We need a post that ties a castor leg to the base plate of a lamp robot. Take the foot of its outer face as datum.

The plate lies under the foot, with two M8 clearance holes 9 mm inward and 8 mm to each side; their screws reach 15 mm up. The leg lies flat against the outer face and is held by two M6 screws, 27 and 70 mm up; they reach 13 mm in. Two upright lamp tubes, 70 mm in diameter, stand behind: their axes are 41.65 mm inward and 37.07 mm to each side. Don't touch them. Stay below the leg's top, 96 mm up.

With half of the robot's weight on one castor turned outward, the leg bends the post inward with 50 N m. Floors are wet-mopped. Four per robot, 400 a year.

The room behind the leg is a wedge between two tubes, so the post is a wedge too: 50 mm wide at the face, 25 deep, with 45 degree bevels down to a 6 mm back. The bevels clear the tubes by 0.9 mm. One bevelled bar of 6061-T6 gives that section; each post is then a saw cut, a faced foot and four tapped holes.

The foot must not open under 50 N m. Two M8 at 8 kN each clamp it with 16 kN. Its section modulus divided by its net area is about 5 mm, so it stays shut to 16 × 5 = 80 N m.

It is 80 mm high, which leaves 10 mm above the upper leg screw. The M8 threads are 17 mm deep and the M6 threads 15, so no screw bottoms.

The model, in FreeCAD:

```python
"""Post. Origin at the foot of the face that carries the outrigger."""

import FreeCAD as App
import Part
from FreeCAD import Vector

CORE = {3: 2.5, 4: 3.3, 5: 4.2, 6: 5, 8: 6.8, 12: 10.2}
BASE_Z = 70
BASE_T = 10
BASE_TOP = BASE_Z + BASE_T
ARM_SCREW_Z = (107, 150)
POST_W, POST_D, POST_H, POST_LAND, POST_TAP, POST_SIDE_TAP = 50, 25, 80, 3, 17, 15
POST_SCREWS = [(-9, 8), (-9, -8)]
POST_SECTION = [(0, -POST_W / 2), (0, POST_W / 2), (-POST_LAND, POST_W / 2), (-POST_D, POST_LAND), (-POST_D, -POST_LAND), (-POST_LAND, -POST_W / 2)]

points = [Vector(x, y, 0) for x, y in POST_SECTION]
post = Part.Face(Part.makePolygon(points + points[:1])).extrude(Vector(0, 0, POST_H))

holes = []
for x, y in POST_SCREWS:
    foot = Vector(x, y, 0)
    holes.append(Part.makeCylinder(8 / 2, POST_TAP, foot))
    holes.append(Part.makeCylinder(CORE[8] / 2, POST_TAP + 4, foot))
for z in ARM_SCREW_Z:
    mouth = Vector(0, 0, z - BASE_TOP)
    holes.append(Part.makeCylinder(6 / 2, POST_SIDE_TAP, mouth, Vector(-1, 0, 0)))
    holes.append(Part.makeCylinder(CORE[6] / 2, POST_SIDE_TAP + 3, mouth, Vector(-1, 0, 0)))

for hole in holes:
    post = post.cut(hole)

result = post.removeSplitter()
Part.show(result)
```
